The lower frame of our delivery trolley is a closed rectangle, 670 mm wide and 680 long between axes. It consists of two identical halves that meet midway along the sides. Please design the half.

Measure from the middle of its cross run. The sides lie at x = ±335. Wheel plates, 5 mm thick, hang under them; the nearest begins 80 mm behind the run. Posts of 18 mm diameter stand on the run, at ±162 on one half and ±250 on the other. Two rails meet it at ±185. A brake disc turns inside each side, its outer face at x = 318.

Each plate pushes up with 1,000 N, shocks included, 190 mm behind the front run. Roads are wet and salted. We need 600 a year.

The half must carry the wheel plates and leave straight tube wherever something is welded on.

Taken as a beam between the two cross runs, a side sees 1,000 × 190 × 490 / 680 = 137 N m. A 22 x 2 tube has a section modulus of 577 mm³, so the stress is 237 MPa. In S355 that leaves a factor of 1.5; a 1.5 mm wall would leave 1.2. The 22 mm diameter also keeps 6 mm between tube and brake disc.

One sawn length with two bends in one plane makes the whole half, with no corner joints. The bend radius is 70 mm on the axis. Each bend ends 70 mm behind the run, 10 short of the first wheel plate. On the run it ends at x = 265, and the outer post reaches only 259. The legs are cut square at 340 mm, so both halves butt without being handed.

CAD program (build123d, mm):

```python
"""Lower hoop."""

from build123d import *

TUBE, LOWER_WALL, UPPER_WALL = 22, 2, 1.5
FRAME_FRONT = -190
FRAME_REAR = 490
SIDE_X = 335
CARRIER_X = 335 - TUBE
HOOP_R, CARRIER_R = 70, 50
GUARD_END, CARRIER_END = -4, -100
FRAME_LONG = FRAME_REAR - FRAME_FRONT


def hoop(half, leg, radius, wall):
    with BuildPart() as part:
        with BuildLine() as path:
            FilletPolyline((-half, leg), (-half, 0), (half, 0), (half, leg), radius=radius)
        with BuildSketch(Plane((-half, leg, 0), z_dir=(0, -1, 0))):
            Circle(TUBE / 2)
            Circle(TUBE / 2 - wall, mode=Mode.SUBTRACT)
        sweep(path=path.line)
    return part.part


HOOPS = {"lower": (SIDE_X, FRAME_LONG / 2, HOOP_R, LOWER_WALL),  # half width, leg, bend radius, wall
         "guard": (SIDE_X, GUARD_END - FRAME_FRONT, HOOP_R, UPPER_WALL),
         "carrier": (CARRIER_X, FRAME_REAR - CARRIER_END, CARRIER_R, UPPER_WALL)}

result = hoop(*HOOPS['lower'])
```
